We need the plate that collects 300 A, in 1 ms pulses, from 342 spring pins and hands it to two M4 ring lugs, 8 mm wide, at the back. Sizes in mm from the pin field's centre; z = 0 is the underside of the laminate base it is screwed to.

- Pins press on z +2.9 over 12.1x11.7, with up to 120 N.
- Base: a 30.4x15 window; M3x8 screws from behind at (±18, ±4.5), 5.5 of them in the base; two 2.02x12 dowels held in this plate at (±19, 0), rising 7.9.
- Pin head, 29.5x14.3, on the pins' face: M2 screws at (±12, ±4.5) enter 4.2; its 2.02 dowels at (±10, 0) enter 2.9.
- A 4 thick frame lies behind the base, with a 48x21 window. The lugs must clear it by 3.
- A signal board, 31 wide, is drawn out backwards in front of y −7.

200 a year.

Current and screw threads both point to chromium copper, milled and gold plated. The plate is a flange, 44 x 17 x 7.5 mm, with a 29.5 x 13 mm pedestal that rises 2.9 mm through the base's window to the pins. That face is lapped, since every pin and the head bear on it.

The flange's thickness carries the lugs 3.5 mm past the frame. They bolt to two M4 threads 10 mm apart, which leaves 2 mm between them. The threads are 6.5 mm long, and their drill stops 2.1 mm short of the pins' face.

The M3 heads sink into 5 mm counterbores. That leaves 2.5 mm under each head, so an M3x8 reaches 5.5 mm into the base. In front, a notch cuts the flange back to the pedestal at y −6.5, half a millimetre clear of the signal board. The pin head's dowels slide in 2.06 mm holes; the plate's own are pressed into 2 mm.

The part in CadQuery (millimetres):

```python
"""Current plate.

z = 0 is the flange's underside, where the lugs bolt on; the underside of the base, the brief's z = 0, is at z = 7.5 here.
"""

from math import radians, tan
import cadquery as cq


def pair(x, y):
    return [(-x, y), (x, y)]


POWER_TIPS, GATE_TIPS = 1.7, 1.2  # how far the 342 pins, on the chip's emitter, and the signal board's gate pins stand out in front: the emitter makes first and breaks last
PIN_L = 11
GATE_LAG = POWER_TIPS - GATE_TIPS
M2, M4 = 2, 4
PITCH = {M2: 0.4, M4: 0.7}
MOUTH = 0.15
M3_CLEAR = 3.4
M3_CBORE = 6
M3_CBORE_DEPTH = 5
PRESS_D, DOWEL_SUNK = 2, 0.2  # reamed H7
DOWEL_L = 12
SLIP_D = 2.06
DRILL_POINT = 140
BLOCK_W = 29.5
BLOCK_STAND = 4.3
SCREW_Y = 4.5
POWER_SCREWS = pair(12, SCREW_Y) + pair(12, -SCREW_Y)
POWER_DOWELS = pair(10, 0)  # fast in the pin head: they lead it onto this plate
BASE_T = DOWEL_L + DOWEL_SUNK - BLOCK_STAND  # the base's thickness: a dowel sunk 0.2 in the pin head's front ends level with the base's underside
PLATE_SCREWS = pair(18, SCREW_Y) + pair(18, -SCREW_Y)
PLATE_DOWELS = pair(19, 0)
BOARD_W = 31
BOARD_D = 17
BOARD_R = 2
POCKET_GAP = 0.5
POCKET = BOARD_W + 2 * POCKET_GAP, BOARD_D + 2 * POCKET_GAP, BOARD_R + POCKET_GAP
POCKET_DEPTH = BASE_T + BLOCK_STAND + GATE_TIPS - PIN_L
FLANGE_W, FLANGE_D, FLANGE_T, PEDESTAL_D, PLATE_CORNER = 44, 17, 7.5, 13, 1
PLATE_T = FLANGE_T + POCKET_DEPTH + GATE_LAG
NOTCH = POCKET[0], 8, POCKET[2]  # in the flange, to let the signal board out
NOTCH_Y = -(PEDESTAL_D + NOTCH[1]) / 2
TERMINALS, TERMINAL_TAP, TERMINAL_DRILL = pair(5, 0), 6.5, 8.3  # for the tester's M4 ring lugs, 3.5 clear of the frame
M2_TAP, M2_TAP_DRILL = 5.3, 6.8  # depths


def point(d):
    """Length of a drill's point."""
    return d / 2 / tan(radians(DRILL_POINT / 2))


def turned(*profile):
    """A solid of revolution about z, from (diameter, z) corners."""
    ends = [(0, z) for d, z in (profile[-1], profile[0]) if d]
    return (
        cq.Workplane("XZ")
        .polyline([(d / 2, z) for d, z in profile] + ends)
        .close()
        .revolve(360, (0, 0, 0), (0, 1, 0))
    )


def holes(places, profile):
    """Cutters for a hole of this profile at each place."""
    form = turned(*profile).val()
    return cq.Workplane("XY").pushPoints(places).eachpoint(lambda loc: form.moved(loc))


def through(d, thickness, mouth=MOUTH, floor=0):
    """Profile of a hole with a chamfered upper mouth."""
    return [(d, floor), (d, thickness - mouth), (d + 2 * mouth, thickness)]


def cap_seat(d, cbore, depth, thickness):
    """Profile of a counterbore in the underside."""
    return [(cbore, 0), (cbore, depth)] + through(d, thickness, floor=depth)


def tapped(d, tap, drill, z=0, way=1):
    """Profile of a blind tapped hole."""
    core = d - PITCH[d]
    return [(w, z + way * h) for w, h in ((d, 0), (d, tap), (core, tap), (core, drill - point(core)), (0, drill))]


flange = cq.Workplane("XY").rect(FLANGE_W, FLANGE_D).extrude(FLANGE_T).edges("|Z").chamfer(PLATE_CORNER)
notch = (
    cq.Workplane("XY")
    .center(0, NOTCH_Y)
    .rect(NOTCH[0], NOTCH[1])
    .extrude(FLANGE_T)
    .edges("|Z")
    .fillet(NOTCH[2])
)
pedestal = cq.Workplane("XY").rect(BLOCK_W, PEDESTAL_D).extrude(PLATE_T).edges("|Z").chamfer(PLATE_CORNER)

plate = (
    flange.cut(notch)
    .union(pedestal)
    .cut(holes(PLATE_SCREWS, cap_seat(M3_CLEAR, M3_CBORE, M3_CBORE_DEPTH, FLANGE_T)))
    .cut(holes(PLATE_DOWELS, through(PRESS_D, FLANGE_T)))
    .cut(holes(POWER_DOWELS, through(SLIP_D, PLATE_T)))
    .cut(holes(POWER_SCREWS, tapped(M2, M2_TAP, M2_TAP_DRILL, PLATE_T, -1)))
    .cut(holes(TERMINALS, tapped(M4, TERMINAL_TAP, TERMINAL_DRILL)))
)

result = plate
```
